Joins a quadcopter's 50 mm carbon arm tube to its folding joint.
- Axes: x outward from the joint's face, y toward the hinge pin, z along the pin.
- Pin: 12 mm, at y = 44, in pressed bushes 14 mm outside with 1 mm flanges. The ears are 40.4 mm apart; a 0.2 mm shim goes at each side.
- The mating face is 60 mm square.
- Latch: a 12 mm stem at y = -44 pushes toward the face with 7.5 kN, through 25 mm springs and a 1 mm shim seated at x = 14. It passes between links 26.2 mm apart, each 5 mm thick, which shut against the sleeve at y = -35. A 15 mm washer, screwed to the stem's end at x = 5, keeps it in the sleeve and needs 2.5 mm of travel outward.
- The lever's heel rests at (99, -29).
- A 4 mm lock pin drops at (84, -44) to z = -11.5, and may shift 1.2 mm outward. A 4 mm sensor must confirm it.
- A 20 mm cable conduit slides along the axis.
- Joint moment: 430 N·m.
- 240 a year, outdoors.

The joint must not rock, so the sleeve bears on two lands, 2 mm proud, at the face's upper and lower edges. They lie 29 mm from the pin and the latch 88 mm, so they are pressed with 7.5 x 88 / 29 = 22.8 kN. On two areas of 14 x 7 mm that is 116 MPa, and up to about 195 on one of them at full thrust, so I take 7075-T6.

The latch's lug is 25 mm wide, to pass between the links, and 12 mm thick. At its root it widens to 36 mm, where 7.5 kN on a 14 mm lever gives about 120 MPa.

The knuckle is 38 mm high: the ears' gap less flanges and shims. The tube is bonded 80 mm deep in a 50.3 mm bore, with two short M5 screws that leave its inside free for cables. A 22 mm bore passes the conduit.

A rib on the barrel is milled away except for a keeper. Its hole is a slot with 2 mm of extra length for the lock pin's shift, and the sensor lies in the same block.

CAD program (CadQuery, mm):

```python
"""Root sleeve."""

import math
import cadquery as cq

HINGE_HALF = 30
HINGE_BEVEL = 5
PIN_Y, PIN_D, KNUCKLE_R, KNUCKLE_HALF, KNUCKLE_FLAT = 44, 12, 13, 19, 4
BUSH_WALL = 1
HEAD_L, SLEEVE_L, SLEEVE_D, SLEEVE_FLOOR, SLEEVE_WAY = 28, 104, 58, 24, 22
TUBE_SCREW_X, TUBE_SCREW_FLAT, TUBE_SCREW_SEAT = 75, 28.5, 16  # two short screws pin the bonded tube, and leave its bore free for the leads
GLUE_GAP = 0.15
LAND_Y, LAND_Z, LAND_H = (8, 22), 23, 2       # the arm bears on two lands, between the pin and the latch and as far apart as the face allows
DRAW_Y, LUG_HALF = 44, 12.5                   # an over-centre latch on the hinge base draws on a lug of the arm, opposite the pin
LINK_X = -10
LINK_L = 57
LINK_R = 9
LINK_T = 5
LINK_GAP = 26.2
CAM_AT = (-11, -0.6)
CAM_R = 8
PAD_T = 3.6
PAD_STEM = 12
DISC_FITTED = 9.4
DRAW_SHIM = (12.1, 18, 1)
PAD_RECESS = (16, 5.5)
PLUNGER_AT = (37, 0)
PLUNGER_PIN = 4
KEEPER_L, KEEPER_Y, KEEPER_Z, KEEPER_SLOT = 18, 50, (-15, -6.5), 2  # the plunger drops into a slot, since the joint's give moves the lever outward along the arm
KEEPER_FILLET = 10
SENSOR_Z = -10
SENSOR_D = 4
TUBE_D = 50
SIDES = (-1, 1)
X, Y, Z = cq.Vector(1, 0, 0), cq.Vector(0, 1, 0), cq.Vector(0, 0, 1)


def sin(a): return math.sin(math.radians(a))


def cos(a): return math.cos(math.radians(a))


def polar(r, a, about=(0, 0)): return (about[0] + r * cos(a), about[1] + r * sin(a))


def span(x, y, z):
    return cq.Workplane(origin=(x[0], y[0], z[0])).box(x[1] - x[0], y[1] - y[0], z[1] - z[0], centered=False)


def drill(body, at, along, d, depth, lead=0):
    """A hole from its mouth. lead: chamfer at the mouth."""
    body = body.cut(cq.Workplane(obj=cq.Solid.makeCylinder(d / 2, depth, cq.Vector(*at), along)))
    if lead:
        body = body.cut(cq.Workplane(obj=cq.Solid.makeCone(d / 2 + lead, d / 2, lead, cq.Vector(*at), along)))
    return body


LATCH_AT = (LINK_X + LINK_L, -DRAW_Y)
PAD_FACE = LATCH_AT[0] + CAM_AT[0] - CAM_R
DISC_SEAT = PAD_FACE - PAD_T - DISC_FITTED
LUG_BACK, KEEPER_X = DISC_SEAT - DRAW_SHIM[2], LATCH_AT[0] + PLUNGER_AT[0] + KEEPER_SLOT / 2

root = (
    cq.Workplane("YZ")
    .rect(2 * HINGE_HALF, 2 * HINGE_HALF)
    .extrude(HEAD_L)
    .edges("|X and <Y")
    .chamfer(HINGE_BEVEL)
)

# a rib runs along it, of which the keeper is left standing
sleeve_r = SLEEVE_D / 2
fillet_z = KEEPER_Z[0] - KEEPER_FILLET
fillet_y = -math.sqrt((sleeve_r + KEEPER_FILLET) ** 2 - fillet_z ** 2)
on_sleeve = sleeve_r / (sleeve_r + KEEPER_FILLET)
barrel = (
    cq.Workplane("YZ", origin=(HEAD_L, 0, 0))
    .moveTo(-sleeve_r, 0)
    .lineTo(-sleeve_r, KEEPER_Z[1])
    .lineTo(-KEEPER_Y, KEEPER_Z[1])
    .lineTo(-KEEPER_Y, KEEPER_Z[0])
    .lineTo(fillet_y, KEEPER_Z[0])
    .tangentArcPoint((fillet_y * on_sleeve, fillet_z * on_sleeve), relative=False)
    .threePointArc((sleeve_r, 0), (-sleeve_r, 0))
    .close()
    .extrude(SLEEVE_L - HEAD_L)
)
root = root.union(barrel)
for x in ((HEAD_L, KEEPER_X - KEEPER_L / 2), (KEEPER_X + KEEPER_L / 2, SLEEVE_L)):
    root = root.cut(span(x, (-KEEPER_Y, -SLEEVE_D / 2), (-HINGE_HALF, 0)))

root = root.union(span((LAND_H, LUG_BACK), (-DRAW_Y - LUG_HALF, -HINGE_HALF), (-LUG_HALF, LUG_HALF)))
root = root.union(span((LAND_H, LUG_BACK), (LINK_R - DRAW_Y, -HINGE_HALF), (-LINK_GAP / 2 - LINK_T, LINK_GAP / 2 + LINK_T)))  # the links shut against this step

# The round about the pin, with a short flat where it meets the parting face.
knuckle = (
    cq.Workplane("XY")
    .moveTo(0, HINGE_HALF)
    .lineTo(HEAD_L, HINGE_HALF)
    .lineTo(HEAD_L, HINGE_HALF + 1)
    .lineTo(*polar(KNUCKLE_R, 40, (0, PIN_Y)))
    .threePointArc(
        polar(KNUCKLE_R, 140, (0, PIN_Y)),
        polar(KNUCKLE_R, -2 * math.degrees(math.atan(KNUCKLE_FLAT / KNUCKLE_R)) - 90, (0, PIN_Y)),
    )
    .lineTo(-KNUCKLE_FLAT, PIN_Y - KNUCKLE_R)
    .lineTo(0, PIN_Y - KNUCKLE_R)
    .close()
    .extrude(KNUCKLE_HALF, both=True)
)
root = root.union(knuckle)

root = root.cut(span((0, LAND_H), (-HINGE_HALF, PIN_Y - KNUCKLE_R), (-HINGE_HALF, HINGE_HALF)))
for t in SIDES:
    root = root.union(span((0, LAND_H), LAND_Y, sorted((t * LAND_Z, t * HINGE_HALF))))
for t in SIDES:
    root = root.cut(cq.Workplane(origin=(TUBE_SCREW_X, 0, t * (TUBE_SCREW_FLAT + 2))).box(TUBE_SCREW_SEAT, 30, 4))

root = drill(root, (SLEEVE_L, 0, 0), -X, TUBE_D + 2 * GLUE_GAP, SLEEVE_L - SLEEVE_FLOOR, lead=0.7)
root = drill(root, (LAND_H, 0, 0), X, SLEEVE_WAY, SLEEVE_FLOOR - LAND_H, lead=2)  # the hose slides here
root = drill(root, (0, PIN_Y, -KNUCKLE_HALF), Z, PIN_D + 2 * BUSH_WALL, 1, lead=1)  # room for the fillet under a bush's flange
root = drill(root, (LAND_H, -DRAW_Y, 0), X, PAD_STEM, LUG_BACK - LAND_H)
root = drill(root, (LAND_H, -DRAW_Y, 0), X, *PAD_RECESS)
root = drill(root, (0, PIN_Y, KNUCKLE_HALF), -Z, PIN_D + 2 * BUSH_WALL, 2 * KNUCKLE_HALF, lead=1)
for t in SIDES:
    root = drill(root, (TUBE_SCREW_X, 0, t * TUBE_SCREW_FLAT), Z * -t, 5, TUBE_SCREW_FLAT - TUBE_D / 2 + 0.5)
root = drill(root, (KEEPER_X, -KEEPER_Y, SENSOR_Z), Y, SENSOR_D + 0.1, KEEPER_Y - TUBE_D / 2 + 4)

keeper_slot = (
    cq.Workplane("XY", origin=(KEEPER_X, -DRAW_Y, KEEPER_Z[1]))
    .slot2D(KEEPER_SLOT + PLUNGER_PIN + 0.3, PLUNGER_PIN + 0.3)
    .extrude(KEEPER_Z[0] - KEEPER_Z[1])
)
root = root.cut(keeper_slot)

result = root
```
